The cart's legal and safety data need a permanent carrier on its outer side: type, serial number, 250 kg payload and a small diagram of where the load's centre may lie. It has to stay readable for the cart's life, indoors, with shoes, crates and cleaning cloths rubbing past.

It goes on a flat painted side panel with four M3 threads in a rectangle 74 wide and 46 high. From that rectangle's centre the panel stays flat for 32 downward, a screw head begins 39 above, and the wheel opening's edge is 99 to one side. Nothing loads the part. We build 150 carts a year, each with one.

Text and a diagram that must outlast rubbing want a metal face rather than a sticker. I use 5052-H32 sheet, 1 mm thick, laser cut and anodised. Ink on top of the anodised layer would rub off, so a laser then marks the text, the diagram and each cart's own serial number into that layer. The marking keeps to the middle 66 x 54, clear of the four screw heads. It lies flat on the panel, which backs it everywhere, so it needs no more thickness.

The outline is 86 x 58, which puts each hole 6 from the edges. That leaves 3 to the panel's bend below and 10 to the screw head above. The holes are 3.4 for M3. Corners of 2 take off the points that a cloth or a sleeve would catch. Four screws rather than two keep every corner down, so a passing crate can't get under one.

CAD program (CadQuery, mm):

```python
"""Rating plate."""

import cadquery as cq

TAG_L = 86
TAG_H = 58
TAG_T = 1
TAG_EDGE = 6
CLEAR = {3: 3.4, 4: 4.5, 5: 5.5, 6: 6.6, 8: 9}  # ISO 273 medium


def make_rating_plate():
    """Text and diagram are marked by laser after anodising, in the middle 66 x 54, and aren't drawn"""
    return (
        cq.Workplane("XY")
        .rect(TAG_L, TAG_H)
        .extrude(TAG_T)
        .edges("|Z")
        .fillet(2)
        .faces(">Z")
        .workplane(origin=(0, 0, TAG_T))
        .rarray(TAG_L - 2 * TAG_EDGE, TAG_H - 2 * TAG_EDGE, 2, 2)
        .hole(CLEAR[3])
    )


result = make_rating_plate()
```
